Two of these hang under a spraying drone's frame, one behind the other, and carry its battery packs. Measure from the underside of the 3 mm frame plate and the craft's centre plane.

The plate has holes for M4 screws 84 mm each side of centre, driven from above. Three lengthwise slats, 22 mm wide and 3 mm thick, lie across both hoops with their undersides 100 mm below the plate, at 0 and 52 mm each side; M3 countersunk screws hold them from above. Two packs, together 153 mm wide and 65 mm high, slide in endways over the slats, on 2 mm rubber strips stuck to them. A stop bar goes across the front hoop, with M3 screws 84 mm each side of centre and 63 mm below the plate.

The packs weigh 3.8 kg and see up to 4 g, so take 75 N per hoop. We build 800 a year, and front and rear should be the same piece.

The hoop is a flat U, so I laser-cut it whole from 8 mm 6061-T6 plate. There is no bend to hold square, and each leg ends in a full 8 x 8 mm section that takes an M4 thread 11 mm deep.

Inside it is 160 mm wide, which leaves the packs 3.5 mm each side along the legs. The inner corners are bevelled by 7 mm; there the packs' lower edges, 5 mm above the base on slats and rubber, have 1.5 mm each side. The base's upper face lies 100 mm below the plate, so the whole hoop is 108 mm high. Its outer corners are cut off at 45° and rounded.

The M3 holes go right through: three in the base for the slats and one in each leg for the stop bar. The rear hoop has the leg holes too and leaves them empty, so one piece serves both places.

The worst case is 75 N at mid-span, on a screw hole: 75 x 168 / 4 = 3,150 N mm on 53 mm³, or 59 MPa. 6061-T6 yields at about 240 MPa. After drilling and tapping, the hoop is tumbled and anodised.

The model, in FreeCAD:

```python
"""Rack hoop. Drawn flat: x runs across the frame, y up from the base's underside, 108 mm below the frame plate.
FRAME_LOW and HOOP_LOW are heights above the ground."""

import math
import FreeCAD as App
import Part
from FreeCAD import Vector

FRAME_LOW = 308
PITCH = {3: 0.5, 4: 0.7, 5: 0.8, 6: 1}
SIDES = (1, -1)


def outline(points):
    """A polygon as a face; a third number rounds that corner."""
    corners = []
    for i, (x, y, *radius) in enumerate(points):
        corner = Vector(x, y, 0)
        if not radius:
            corners.append([corner])
            continue
        r = radius[0]
        back = (Vector(*points[i - 1][:2], 0) - corner).normalize()
        ahead = (Vector(*points[(i + 1) % len(points)][:2], 0) - corner).normalize()
        half = back.getAngle(ahead) / 2
        start = corner + back * (r / math.tan(half))
        middle = corner + (back + ahead).normalize() * (r / math.sin(half) - r)
        end = corner + ahead * (r / math.tan(half))
        corners.append([start, middle, end])
    edges = []
    for corner, following in zip(corners, corners[1:] + corners[:1]):
        if len(corner) == 3:
            edges.append(Part.Arc(*corner).toShape())
        edges.append(Part.LineSegment(corner[-1], following[0]).toShape())
    return Part.Face(Part.Wire(edges))


def tapped(body, places, way, d, depth):
    """Blind tapped holes from these places; the core hole runs three pitches deeper and ends in the drill's point."""
    core, deep = (d - PITCH[d]) / 2, depth + 3 * PITCH[d]
    for at in places:
        body = body.cut(Part.makeCylinder(d / 2, depth, at, way))
        body = body.cut(Part.makeCylinder(core, deep, at, way))
        body = body.cut(Part.makeCone(core, 0, core * math.tan(math.radians(20)), at + way * deep, way))
    return body


def bored(body, places, way, d, depth):
    for at in places:
        body = body.cut(Part.makeCylinder(d / 2, depth, at, way))
    return body


HOOP_HALF = 88
HOOP_BAR = 8
HOOP_LOW = 200
HOOP_CORNER = 12
HOOP_TAP = 11
STOP_Y = 45
STOP_SCREWS = [side * (HOOP_HALF - HOOP_BAR / 2) for side in SIDES]
SLAT_YS = (-52, 0, 52)


def hoop_points():
    high, inner, corner = FRAME_LOW - HOOP_LOW, HOOP_HALF - HOOP_BAR, HOOP_CORNER - 5
    half = [(HOOP_HALF - HOOP_CORNER, 0, 6), (HOOP_HALF, HOOP_CORNER, 6), (HOOP_HALF, high), (inner, high), (inner, HOOP_BAR + corner, 4), (inner - corner, HOOP_BAR, 4)]
    return half + [(-x, *rest) for x, *rest in half[::-1]]


section = outline(hoop_points())
hoop = section.translated(Vector(0, 0, -HOOP_BAR / 2)).extrude(Vector(0, 0, HOOP_BAR))
hoop = tapped(hoop, [Vector(side * (HOOP_HALF - HOOP_BAR / 2), FRAME_LOW - HOOP_LOW, 0) for side in SIDES], Vector(0, -1, 0), 4, HOOP_TAP)
hoop = bored(hoop, [Vector(x, 0, 0) for x in SLAT_YS], Vector(0, 1, 0), 3, HOOP_BAR)
hoop = bored(hoop, [Vector(x, STOP_Y, HOOP_BAR / 2) for x in STOP_SCREWS], Vector(0, 0, -1), 3, HOOP_BAR)

result = hoop
Part.show(result)
```
